- Holds an end cap to the barrel of an electric cylinder and also gives the next part outside, a mounting or the belt housing, an M6 thread to bolt into.
- Datum: the seat under the head.
- Outward: a counterbore 10.5 mm across and 20.5 mm deep. Nothing may stand above its mouth, as a flat face bolts on there.
- Inward: a 6.6 mm hole through 3.5 mm of cap at the front end or 5.5 mm at the rear, then an M6 thread 16 mm deep in the barrel. One screw must suit both ends.
- The belt housing's M6 screws reach 14 mm below the mouth.
- Thrust of 350 N is shared by four screws. Tightening comes on top, from both sides.
- It must be tightened from outside, before the next part is fitted.
- Eight go into each cylinder: 8,000 a year, used in a dry hall.

One set of four holes has to serve two joints, so the head becomes a long threaded socket. It is 10 mm across and 20 mm long, and ends 0.5 mm below the cap's face.

The key's hexagon sits in the mouth, 3.5 mm deep. At 6.05 mm across flats it lets an M6 screw pass to the thread behind it. That thread runs on to 16 mm from the top, which leaves 12.5 mm usable. The belt housing's screws engage 10 mm of it.

The 18 mm shank enters the barrel by 14.5 mm at the front and 12.5 mm at the rear, so it never reaches the end of the 16 mm thread.

Thrust gives only 350 / 4 / 20.1 = 4.4 N/mm² in the shank. Tightening loads it far more, and the wall at the hexagon's corners is just 1.5 mm. I therefore turn it from heat-treated 42CrMo4 bar, broach the hexagon and zinc plate it.

The model, in build123d:

```python
"""Cap screw. Holds a cap to the barrel; its head is tapped for the mountings."""

import math
from build123d import *

PITCH = {2.5: 0.45, 3: 0.5, 4: 0.7, 5: 0.8, 6: 1, 8: 1, 10: 1.25, 13: 1, 16: 1, 18: 1, 23: 1, 24: 1}
LEAD_IN = 0.7
MOUNT_DEPTH = 16
CAP_HEAD_D, CAP_HEAD_L, CAP_SHANK_L, CAP_HEX, CAP_HEX_L = 10, 20, 18, 6.05, 3.5
CENTRE = [(0, 0)]


def prism(sketch, z0, z1, mode=Mode.ADD, plane=Plane.XY):
    extrude(plane.offset(z0) * sketch, z1 - z0, dir=plane.z_dir, mode=mode)


def pocket(sketch, z0, z1, plane=Plane.XY):
    prism(sketch, z0, z1, Mode.SUBTRACT, plane)


def boss(d, z0, z1, spots=CENTRE, plane=Plane.XY, mode=Mode.ADD):
    with BuildSketch() as circles:
        with Locations(*spots):
            Circle(d / 2)
    prism(circles.sketch, z0, z1, mode, plane)


def hole(d, z0, z1, spots=CENTRE, plane=Plane.XY):
    boss(d, z0, z1, spots, plane, Mode.SUBTRACT)


def tapped(d, z0, z1, spots=CENTRE, plane=Plane.XY):
    """A thread from z0 to z1; its core hole goes two pitches further."""
    hole(d, z0, z1, spots, plane)
    hole(d - PITCH[d], z1, z1 + math.copysign(2 * PITCH[d], z1 - z0), spots, plane)


def hexagon(across):
    with BuildSketch() as s:
        RegularPolygon(across / 2, 6, major_radius=False)
    return s.sketch


with BuildPart() as p:
    boss(6, -CAP_SHANK_L, 0)
    chamfer(p.edges().sort_by(Axis.Z)[0], LEAD_IN)
    boss(CAP_HEAD_D, 0, CAP_HEAD_L)
    tapped(6, CAP_HEAD_L, CAP_HEAD_L - MOUNT_DEPTH)
    pocket(hexagon(CAP_HEX), CAP_HEAD_L - CAP_HEX_L, CAP_HEAD_L)

result = p.part
```
